Lower half of an embossing set that raises a numeral 2 in a ring on 1.5 mm mild steel. Datum: seat z = 0, on the axis, seen from above.

Holder: takes 47.6 mm across, 30.2 mm from seat to flat. A side screw with a round 5 mm tip presses in at z = 13.5. A slot at +y, 4.8 mm wide, 3.3 mm deep, open upward from z = 3, fixes the angle.

Punch: its face closes to 1.5 mm above the flat. Its groove lips are rounded to 0.3 mm; widths are before rounding. The ring's is 2.4 mm wide, 0.9 mm deep, 23 mm in mean diameter. The numeral's is 1.9 mm wide, 0.7 mm deep, along (-4.25, 1.5), (-4.25, 4), (7.37, 4), (-3.25, -4), (4.25, -4); round the second and third corners to 2 and 1.5 mm.

The sheet must lift off freely, uncut, and never touch the groove floors. 105 kN a blow, 100,000 blows; 300 dies a year.

The sheet rubs on narrow crests at about 1,170 MPa (105 kN over 90 mm², before their edges are rounded), so the die is D2 at 58 HRC. It is turned and engraved soft, hardened, then ground on diameter, base and crests.

The ribs are 0.6 mm high. A 1.5 mm sheet lifted by that much still clears the numeral groove's floor by 0.1 mm and the ring's by 0.3 mm. Crests of 1 mm on the ring and 0.6 mm on the numeral leave at least 1.2 mm between crest and lip. Flanks with 30° of draft let the sheet go, and crest edges polished to 0.3 mm do not cut it.

A waist groove of 3 mm radius, 1.4 mm deep, takes the side screw's tip. For the slot, a bought 3/16 inch hardened dowel is pressed into a radial hole at z = 6, ground to 4.75 mm and 9.7 mm deep, leaving 3 mm standing out. The hole's mouth is countersunk to start the pin.

The part in CadQuery (millimetres):

```python
"""Die. The base is z = 0; the pin lies toward +y, for the holder's slot."""

from math import cos, radians, sin, sqrt, tan
import cadquery as cq

RING_D = 23
TWO_W, TWO_H = 8.5, 8  # centre line of the numeral; its strokes end round
TWO_SLANT, TWO_HOOK, TWO_HOOK_R, TWO_BEND_R, TWO_FOOT = 37, 2.5, 2, 1.5, 7.5
RIB_H, RIB_DRAFT = 0.6, 30
RING_CREST, TWO_CREST = 1, 0.6
CREST_R = 0.3
DIE_D, DIE_H, DIE_TOP_D, DIE_TOP_R, DIE_SHOULDER, DIE_CHAMFER = 47.6, 30.2, 39.5, 0.5, 23.4, 1
WAIST_Z, WAIST_R, WAIST_DEPTH = 13.5, 3, 1.4  # a round groove for the holder's clamp screw
PIN_D, PIN_L, PIN_Z, PIN_OUT = 4.77, 12.7, 6, 3  # 3/16 x 1/2 inch dowel, ASME B18.8.2, for the holder's 4.8 slot
PIN_HOLE_D, PIN_HOLE_L = PIN_D - 0.02, PIN_L - PIN_OUT  # ground to H6, the standard's press fit for this dowel
PIN_DRILL_D, PIN_DRILL_L, PIN_MOUTH_D = 4.5, 11.5, 5.5
DRILL_POINT = 140
FLANK = RIB_H * tan(radians(RIB_DRAFT))


def numeral():
    """Outlines of the 2, upright along y: the swan's neck, and the foot."""
    right, top, slant = TWO_W / 2, TWO_H / 2, radians(TWO_SLANT)
    heel = (right - TWO_FOOT, -top)
    corner = heel[0] + TWO_H / tan(slant)
    trim = TWO_BEND_R / tan(slant / 2)  # from the sharp corner to the ends of the bend
    half_width = TWO_CREST / 2 + FLANK
    plane = cq.Workplane("XY", origin=(0, 0, DIE_H))
    neck = (
        plane.moveTo(-right, top - TWO_HOOK)
        .lineTo(-right, top - TWO_HOOK_R)
        .tangentArcPoint((-right + TWO_HOOK_R, top), relative=False)
        .lineTo(corner - trim, top)
        .tangentArcPoint((corner - trim * cos(slant), top - trim * sin(slant)), relative=False)
        .lineTo(*heel)
        .offset2D(half_width)
    )
    foot = (
        cq.Workplane("XY", origin=(0, 0, DIE_H))
        .center(right - TWO_FOOT / 2, -top)
        .slot2D(TWO_FOOT + 2 * half_width, 2 * half_width)
    )
    return neck, foot


radius = DIE_D / 2
waist = sqrt(WAIST_R**2 - (WAIST_R - WAIST_DEPTH) ** 2)  # half the groove's width at the surface
die = (
    cq.Workplane("XZ")
    .moveTo(0, 0)
    .lineTo(radius - DIE_CHAMFER, 0)
    .lineTo(radius, DIE_CHAMFER)
    .lineTo(radius, WAIST_Z - waist)
    .threePointArc((radius - WAIST_DEPTH, WAIST_Z), (radius, WAIST_Z + waist))
    .lineTo(radius, DIE_SHOULDER)
    .lineTo(DIE_TOP_D / 2, DIE_H)
    .lineTo(0, DIE_H)
    .close()
    .revolve(360, (0, 0, 0), (0, 1, 0))
    .edges(">Z")
    .fillet(DIE_TOP_R)
)

ring = (
    cq.Workplane("XZ", origin=(0, 0, DIE_H))
    .polyline([
        (RING_D / 2 - RING_CREST / 2 - FLANK, 0),
        (RING_D / 2 + RING_CREST / 2 + FLANK, 0),
        (RING_D / 2 + RING_CREST / 2, RIB_H),
        (RING_D / 2 - RING_CREST / 2, RIB_H),
    ])
    .close()
    .revolve(360, (0, 0, 0), (0, 1, 0))
)
die = die.union(ring)
for stroke in numeral():
    die = die.union(stroke.extrude(RIB_H, taper=RIB_DRAFT))
die = die.edges(">Z").fillet(CREST_R)

# the pin's hole: a 90 degree mouth, the press fit, and the drill's point
point = PIN_DRILL_D / 2 / tan(radians(DRILL_POINT / 2))
pin_hole = (
    cq.Workplane("XY", origin=(0, radius, PIN_Z))
    .polyline([
        (0, PIN_OUT),
        (PIN_MOUTH_D / 2 + PIN_OUT, PIN_OUT),
        (PIN_HOLE_D / 2, -(PIN_MOUTH_D - PIN_HOLE_D) / 2),
        (PIN_HOLE_D / 2, -PIN_HOLE_L),
        (PIN_DRILL_D / 2, -PIN_HOLE_L),
        (PIN_DRILL_D / 2, -PIN_DRILL_L),
        (0, -PIN_DRILL_L - point),
    ])
    .close()
    .revolve(360, (0, 0, 0), (0, 1, 0))
)

result = die.cut(pin_hole)
```
